The lid of our washing robot's body is 2 mm aluminium sheet, and a hose boom stands on it. A hand on the boom can put 70 N m into the lid. Design the stiffener beneath that carries this moment lengthwise.

Datum: the lid's flat underside, at the boom's axis; x across, y toward the hinges. The boom's foot has four M5 screws from above at x = ±52, y = ±15. A stay that holds the lid open pivots on an M5 screw at y = 140, 15 mm below the underside, on the +x side. With its screw head it takes 6.5 mm outward from your part.

The shut lid covers an opening 186 by 404 mm, centred on the datum, and your part hangs into it. Battery plugs begin 32 mm down. Latch nuts, 6.3 mm across, sit at x = ±86, y = -125. Dry inside; 200 a year.

The moment needs depth, and the stay needs an upright wall, so one folded channel does both jobs. It is laser-cut from 2 mm 5052 and gets two bends. It stays bare, because its wide web is bonded to the lid over the whole face.

The flanges are 24 mm deep, which leaves 8 mm over the plugs. Taken alone, the channel has a section modulus of about 670 mm³ at the flange edges, so 70 N m gives 105 MPa; the lid only helps.

It is 171 mm wide. That leaves 7.5 mm to the opening's edge, enough for the stay's 6.5. It runs from y = -115, clear of the latch nuts, to y = 150, just past the stay's pivot. Four 6.4 mm holes in the web and one in the +x flange take M5 clinch nuts, so each screw goes in from one side with nothing to hold behind it. The free corners are rounded to 4 mm.

CAD program (build123d, mm):

```python
"""Hatch rib."""

import math
from build123d import *

SHEET = 2  # thickness and inner bend radius of the sheet
HATCH_TOP = 206
RIB_W, RIB_DEEP, RIB_ENDS = 171, 24, (-115, 150)  # the channel that takes the boom's moment under the hatch
STAY_PIVOT = (140, 189)
PEDESTAL_HOLES = (104, 30)
CLINCH = {3: (4.2, 6.3, 1.5), 4: (5.4, 7.9, 2), 5: (6.4, 8.7, 2), 6: (8.7, 11, 4)}  # hole, body, height
SIGNS = (-1, 1)


def outline(corners):
    """A closed outline through (x, y) or (x, y, corner radius)."""
    points, ends = [Vector(c[:2]) for c in corners], []
    for k, (corner, p) in enumerate(zip(corners, points)):
        before, after = (p - points[k - 1]).normalized(), (points[(k + 1) % len(points)] - p).normalized()
        back = corner[2] * math.tan(math.radians(before.get_angle(after)) / 2) if len(corner) > 2 else 0
        ends.append((p - before * back, p + after * back, before, back))
    with BuildSketch() as sketch:
        with BuildLine():
            for k, (start, end, way, back) in enumerate(ends):
                Line(ends[k - 1][1], start)
                if back:
                    TangentArc(start, end, tangent=way)
        make_face()
    return sketch.sketch


def folded(corners, t, r):
    """The section of bent sheet: the metal lies to the left of the line through the corners."""
    points = [Vector(c) for c in corners]
    ways = [(b - a).normalized() for a, b in zip(points, points[1:])]
    lefts = [Vector(-w.Y, w.X) for w in ways]
    near, far = [corners[0]], [tuple(points[0] + lefts[0] * t)[:2]]
    for k in range(1, len(ways)):
        outside = ways[k - 1].cross(ways[k]).Z > 0
        across = points[k] + (lefts[k - 1] + lefts[k]) * (t / (1 + lefts[k - 1].dot(lefts[k])))
        near.append((*corners[k], r + t * outside))
        far.append((across.X, across.Y, r + t * (not outside)))
    return outline([*near, corners[-1], tuple(points[-1] + lefts[-1] * t)[:2], *far[::-1]])


def facing(at, way):
    """A place whose z points along way."""
    return Plane(origin=at, z_dir=way).location


PEDESTAL_SCREWS = [(s * PEDESTAL_HOLES[0] / 2, t * PEDESTAL_HOLES[1] / 2) for s in SIGNS for t in SIGNS]

half, (front, rear) = RIB_W / 2, RIB_ENDS
with BuildPart() as rib:
    extrude(Plane.XZ.offset(-rear) * folded([(half, -RIB_DEEP), (half, 0), (-half, 0), (-half, -RIB_DEEP)], SHEET, SHEET), amount=rear - front, dir=(0, -1, 0))
    fillet(rib.edges().filter_by(Axis.X).group_by(Axis.Z)[0], 4)
    with BuildSketch():
        with Locations(*PEDESTAL_SCREWS):
            Circle(CLINCH[5][0] / 2)
    extrude(amount=-SHEET, mode=Mode.SUBTRACT)
    with Locations(facing((half, STAY_PIVOT[0], STAY_PIVOT[1] - HATCH_TOP + SHEET), (1, 0, 0))):
        Hole(CLINCH[5][0] / 2, SHEET)

result = rib.part
```
